This is the larger half of a wheeled generator's frame: one end and most of the two lower rails. Its top bar is also a push grip.

Datum: ground, centreline and mid-length of the set; x grows away from this end.

- Meets the other half's 28 x 2 mm tubes end to end at x 315, y ±310, z 124
- End plane at x -545. Its uprights are vertical to z 628, then lean in 6°. Hood sides lie on their outside from z 650 up to z 907, with a 74 mm inside shoulder radius
- Lower rails rest on a 20 mm axle at x -332 (rail underside z 110) and join a tank bearer at x 210
- The frame stands on that axle and on castors at x 430, under the other half
- An engine bearer at x -135 loads each rail with 450 N, three times that in jolts
- Takes 5.5 mm tapping screws: hood at z 663 on both sides and y ±221 on top; end guard at y ±310, z 211 and 560; side guards at x 147, z 124
- Welding moves the frame by 2 to 3 mm
- Outdoor use; 400 a year

One S235 tube, 28 x 2 mm to match the other half, makes the rails, uprights and grip without a corner weld. It is mandrel bent at a single 60 mm centreline radius; adding the tube's 14 mm gives the hood's 74 mm shoulder. There are six bends: two at the rails, two of 6° where the uprights start to lean, and two at the top.

The rail between axle and tank bearer is the worst place. The frame is carried by the axle and the castors, 762 mm apart, so a jolt of 1,350 N gives 1,350 x 197 x 565 / 762 = 197 N m. The section modulus is 992 mm³, so the stress is 199 MPa against a yield of 235.

Ten 4.4 mm pilots take the tapping screws. They are drilled through jigs on the welded frame, since holes made earlier would move with it by more than the panels can take up. Powder coat follows.

The model, in OpenSCAD:

```openscad
// Radiator hoop.

$fn = 96;
TUBE_FN = 48;
BEND_STEP = 6; // degrees per facet along a bend

HALF_L = 545; // to the centres of the uprights
HALF_W = 310;
TUBE_D = 28;
TUBE_WALL = 2;
TUBE_BEND = 60;
TUBE_R = TUBE_D / 2;
BUTT_X = -315; // the two hoops meet behind the side guards
RAIL_Z = 124;
KINK_Z = 628;
TOP_Z = 893;
LEAN = 6; // the uprights lean in above the kink
PILOT = 4.4;
HOOD_SCREW_Y = 221;
HOOD_SCREW_Z = 663;
HOOD_TOP = TOP_Z + TUBE_R;
GUARD_X = -314;
GUARD_SCREW_X = 167;
GRILLE_SCREW_Z = [211, 560];
SIDES = [-1, 1];

// A seat is a point and the direction that it faces.
function seat(point, toward = [0, 0, 1]) = [point, toward];

function upright_y(z) = HALF_W - max(0, z - KINK_Z) * tan(LEAN);

function skin_y(z) = upright_y(z) + TUBE_R / cos(LEAN);

function end_seats(heights) =
    [for (z = heights, s = SIDES) seat([-HALF_L - TUBE_R, s * upright_y(z), z], [-1, 0, 0])];

function lean_seat(side, z) =
    seat([-HALF_L, side * skin_y(z), z], [0, side * cos(LEAN), sin(LEAN)]);

function guard_seat(side, z) =
    seat([-GUARD_X - GUARD_SCREW_X, side * (HALF_W + TUBE_R), z], [0, side, 0]);

HOOP_HOOD_SEATS = [
    for (s = SIDES)
        each [lean_seat(s, HOOD_SCREW_Z), seat([-HALF_L, s * HOOD_SCREW_Y, HOOD_TOP])]
];
RADIATOR_HOOP_SEATS = concat(
    HOOP_HOOD_SEATS,
    end_seats(GRILLE_SCREW_Z),
    [for (s = SIDES) guard_seat(s, RAIL_Z)]
);

function unit(v) = v / norm(v);

// Turns v about the unit vector k.
function spin(v, k, a) = v * cos(a) + cross(k, v) * sin(a) + k * (k * v) * (1 - cos(a));

// Direction of the run that starts at point i.
function heading(points, i) = unit(points[i + 1] - points[i]);

// Angle and axis of the bend at point i.
function turn(points, i) = acos(heading(points, i - 1) * heading(points, i));
function hinge(points, i) = unit(cross(heading(points, i - 1), heading(points, i)));

// Where the facets start around run i, carried through the bends without twist.
function across(points, i) =
    i == 0 ? hinge(points, 1)
           : spin(across(points, i - 1), hinge(points, i), turn(points, i));

// A station is a centre, the direction of the tube and the start of its facets.
function bend_stations(points, i, radius) =
    let (
        u = heading(points, i - 1),
        w = across(points, i - 1),
        k = hinge(points, i),
        a = turn(points, i),
        inward = cross(k, u),
        start = points[i] - radius * tan(a / 2) * u,
        steps = ceil(a / BEND_STEP)
    )
    [
        for (j = [0 : steps])
            let (t = a * j / steps)
            [start + radius * (sin(t) * u + (1 - cos(t)) * inward), spin(u, k, t), spin(w, k, t)]
    ];

function stations(points, radius) =
    let (last = len(points) - 1)
    concat(
        [[points[0], heading(points, 0), across(points, 0)]],
        [for (i = [1 : last - 1]) each bend_stations(points, i, radius)],
        [[points[last], heading(points, last - 1), across(points, last - 1)]]
    );

function ring(station, r) = [
    for (j = [0 : TUBE_FN - 1])
        let (a = 360 * j / TUBE_FN)
        station[0] + r * (cos(a) * station[2] + sin(a) * cross(station[1], station[2]))
];

// The skin runs out along the outside of the tube and back along the bore.
module bent_tube(points, d, wall, radius) {
    path = stations(points, radius);
    count = 2 * len(path);
    skin = concat(
        [for (s = path) each ring(s, d / 2)],
        [for (i = [len(path) - 1 : -1 : 0]) each ring(path[i], d / 2 - wall)]
    );
    faces = [
        for (i = [0 : count - 1], j = [0 : TUBE_FN - 1])
            let (
                here = i * TUBE_FN,
                ahead = ((i + 1) % count) * TUBE_FN,
                k = (j + 1) % TUBE_FN
            )
            [here + j, ahead + j, ahead + k, here + k]
    ];
    polyhedron(points = skin, faces = faces, convexity = 8);
}

function hoop_path(butt) =
    let (half = [
        [butt, -HALF_W, RAIL_Z],
        [-HALF_L, -HALF_W, RAIL_Z],
        [-HALF_L, -HALF_W, KINK_Z],
        [-HALF_L, -upright_y(TOP_Z), TOP_Z]
    ])
    concat(half, [for (i = [len(half) - 1 : -1 : 0]) [half[i][0], -half[i][1], half[i][2]]]);

// Turns +z to the given direction.
module aim(v) {
    rotate([0, acos(v[2] / norm(v)), atan2(v[1], v[0])])
        children();
}

module pilots(seats) {
    for (s = seats)
        translate(s[0])
            aim(s[1])
                cylinder(d = PILOT, h = 4 * TUBE_WALL, center = true);
}

butt = -BUTT_X;

difference() {
    bent_tube(hoop_path(butt), TUBE_D, TUBE_WALL, TUBE_BEND);
    pilots(RADIATOR_HOOP_SEATS);
}
```
